- Front half of a mower's camera head. It carries three cameras and keeps rain off them.
- Datum: the middle of the cable hole in the neck's flat top; x across, y rear, z up, in mm.
- The neck's two long screws rise at x ±19, y 0, through this part's floor. They end in two posts of the cap on top, which come down through the roof and are 7.3 mm thick there. Cables come up through an 8 mm hole at (0, 0).
- Cameras at x −40, 0 and 40, z 17. Their mounting ears face forward at y −16, with holes 8.5 mm to each side of the lens. Each 10 mm barrel reaches 10.2 mm forward.
- A flat window, 2 mm thick, closes the front flush at y −28.5. It is taped on and holds the cover glasses.
- A rear cover with a gasket meets the part at y 12.
- No higher than z 35, where the cap begins; outside x ±28 its underside slopes down to z 27 at x ±60.
- Sun, hose, branches. 60,000 are built a year.

The cameras' position matters most, so all three mount on one moulding. ASA keeps its colour and toughness in the sun.

The shell is about 120 mm wide, with 2 mm walls. The front wall is 4 mm thick, so the window can lie in a recess 2 mm deep and still have 2 mm behind it for the tape. Three openings of 10.6 mm let the 10 mm barrels through.

Six small bosses stand behind the front wall and end at y −16, one for each camera ear; the screws go in from the open rear. Four more bosses along the walls take the rear cover's screws.

The floor is pierced at x ±19 for the long screws and in the middle for the cables, the roof at x ±19 for the cap's posts. The roof holes are 10 mm, with room for rubber sleeves that seal round the cap's posts. Everything else draws to the front or the rear, so only the holes in floor and roof, and the seat under the floor, need slides.

The floor sits flat on the neck, on a level seat at z 0, 62 mm wide and from y −24 to y 12. With only the shell's 0.6° draft, the underside would touch at y 12 and stand 0.4 mm clear at y −24; the long screws would pull it down and tip all three cameras 0.6° toward the lawn. The slide for the floor's holes shapes the seat, so it needs no draft. The floor is 2.4 mm thick at the seat's front edge.

The model, in build123d:

```python
"""Head housing.

x, y and z run as in the brief, but from the mower's own origin: the brief's datum lies at (0, -76, 245).
"""

import math
from build123d import *

DRAFT = 1
FINE = 0.6  # draft of the shell, bosses and bores
NECK_TOP = 245
HEAD_Y = (-104.5, -64, -44)
HEAD_BOLT = (19, -76)
HEAD_SECTION = [(32, NECK_TOP, 4), (57.5, 253, 3), (60.5, 262, 6), (58, 272, 3), (25, 279.5, 30)]
HEAD_WALL = 2
CHIN = [(12.3, 248.6, 1.5), (17.8, NECK_TOP, 1.5)]
WINDOW_RIM = 1.1
NECK_WAY = 8
NECK_SEAT = (31, -100)  # half width and front edge of the neck's flat top
CAP_BUSH_D = 10
CAMERAS = (-40, 0, 40)
CAMERA_Y = -92
CAMERA_Z = 262
CAMERA_EAR = (8.5, 1.2)
HEAD_FLUTES = [(56.2, 262.5), (15.5, 276)]
FRONT = Plane.XZ
CUT = Mode.SUBTRACT


def tan(degrees):
    return math.tan(math.radians(degrees))


def pairs(points):
    """Each point and its twin on the other side."""
    return [(side * x, *rest) for x, *rest in points for side in (1, -1) if x or side > 0]


def both(half):
    """A whole outline from its half on +x."""
    return [*half, *((-x, *rest) for x, *rest in reversed(half) if x)]


def outline(points, z=0, inset=0, shrink=None):
    """A closed wire through (x, y, corner radius), moved inward by inset (one for all edges, or one each); shrink comes off the radii."""
    count, spots = len(points), [Vector(p[0], p[1], z) for p in points]
    insets = inset if isinstance(inset, list) else [inset] * count
    shrink = min(insets) if shrink is None else shrink
    turn = math.copysign(1, sum(a.cross(b).Z for a, b in zip(spots, spots[1:] + spots[:1])))
    ways = [(b - a).normalized() for a, b in zip(spots, spots[1:] + spots[:1])]
    corners = []
    for k in range(count):
        a, b = ways[k - 1], ways[k]
        sine = a.cross(b).Z
        corner = spots[k] + (a * -insets[k] + b * insets[k - 1]) * (turn / sine)
        r = points[k][2] if len(points[k]) > 2 else 0
        r = r and max(r - shrink * math.copysign(1, sine * turn), 0.3)
        half = math.radians(a.get_angle(b)) / 2
        corners.append((corner - a * (r * math.tan(half)), corner + (b - a).normalized() * (r / math.cos(half) - r), corner + b * (r * math.tan(half)), r))
    edges = []
    for here, there in zip(corners, corners[1:] + corners[:1]):
        edges += [Edge.make_three_point_arc(*here[:3])] if here[3] else []
        edges.append(Edge.make_line(here[2], there[0]))
    return Wire(edges)


def sketch(points, z=0, inset=0, on=Plane.XY):
    return on * Face(outline(points, z, inset))


def section(points):
    """A sketch (r, z, corner radius) to revolve about z."""
    return sketch(points, on=Plane.XZ)


def turned(points, at=(0, 0), on=Plane.XY):
    return on * (Pos(*tuple(at)[:2]) * Solid.revolve(section(points), 360, Axis.Z))


def blend(wires, on=Plane.XY):
    return on * Solid.make_loft(wires, ruled=True)


def taper(points, z0, z1, draft=DRAFT, inset=0, on=Plane.XY, at=None):
    """A drafted extrusion that narrows from z0 toward z1; the outline holds at z0, or at the height given."""
    lean = tan(draft) * math.copysign(1, z1 - z0)
    insets = inset if isinstance(inset, list) else [inset] * len(points)
    return blend([outline(points, z, [i + lean * (z - (z0 if at is None else at)) for i in insets]) for z in (z0, z1)], on)


def peg(at, d, z0, z1, draft=FINE, on=Plane.XY):
    """A round post or hole, d across at z0, that narrows toward z1."""
    return turned([(0, z0), (d / 2, z0), (d / 2 - abs(z1 - z0) * tan(draft), z1), (0, z1)], at, on)


def hole(at, d, z0, z1, on=Plane.XY):
    return peg(at, d, z0, z1, 0, on)


def sleeve(at, outer, bore, mouth, root, on=Plane.XY, draft=FINE):
    """A cored boss whose wall thickens from its mouth to its root."""
    lean = abs(root - mouth) * tan(draft)
    return turned([(bore / 2, mouth), (outer / 2, mouth), (outer / 2 + lean, root), (bore / 2 - lean, root)], at, on)


def boss(at, screw, mouth, root, on=Plane.XY):
    return sleeve(at, 2 * screw, 0.8 * screw, mouth, root, on)


def one(shape):
    return max(Compound(shape).solids() if isinstance(shape, list) else shape.solids(), key=lambda s: s.volume)


def twins(*shapes):
    return [twin for shape in shapes for twin in (shape, shape.mirror(Plane.YZ))]


def head_body(inset):
    """The front half as a solid."""
    front, seam, _ = HEAD_Y
    face = front + 2 * inset
    return blend([outline(both(HEAD_SECTION), -y, inset + (seam - y) * tan(FINE)) for y in (face, seam)], FRONT)


def camera_screws():
    return [(x + side * CAMERA_EAR[0], CAMERA_Z) for x in CAMERAS for side in (1, -1)]


def window_plan():
    return both([*CHIN, *HEAD_SECTION])


front, seam, _ = HEAD_Y
floor, wall = front + HEAD_WALL, front + 2 * HEAD_WALL
with BuildPart() as housing:
    add(head_body(0))
    # A level seat on the neck: on the shell's draft, the screws would tip the cameras
    add(taper(both([(NECK_SEAT[0], NECK_TOP), (NECK_SEAT[0], NECK_TOP + 1)]), -seam, -NECK_SEAT[1], 0, on=FRONT))
    # A ledge along each flank
    add(twins(taper([(40, 246, 1), (50, 246, 1), (54.5, 252.6, 1), (40, 250, 1)], -seam, -front - 7, on=FRONT)))
    add([head_body(HEAD_WALL), taper(window_plan(), -front, -floor, 2, WINDOW_RIM + 0.3, FRONT)], mode=CUT)
    # Bosses for the back's screws and for the cameras
    add([one(peg(p, 4.8, -seam, -wall + 0.5, -FINE, FRONT) & head_body(0.6)) for p in pairs(HEAD_FLUTES)])
    add([boss(p, 2.2, -CAMERA_Y, -wall + 0.5, FRONT) for p in camera_screws()])
    add([peg(p, 1.76, -seam, -seam + 7.5, on=FRONT) for p in pairs(HEAD_FLUTES)] + [peg((x, CAMERA_Z), 10.6, -wall, -floor, 2, FRONT) for x in CAMERAS], mode=CUT)
    add([hole(p, 4, NECK_TOP - 1, NECK_TOP + 4) for p in pairs([HEAD_BOLT])] + [hole((0, HEAD_BOLT[1]), NECK_WAY, NECK_TOP - 1, NECK_TOP + 4)], mode=CUT)
    add([hole(p, CAP_BUSH_D, 272, 282) for p in pairs([HEAD_BOLT])], mode=CUT)

result = housing.part
```
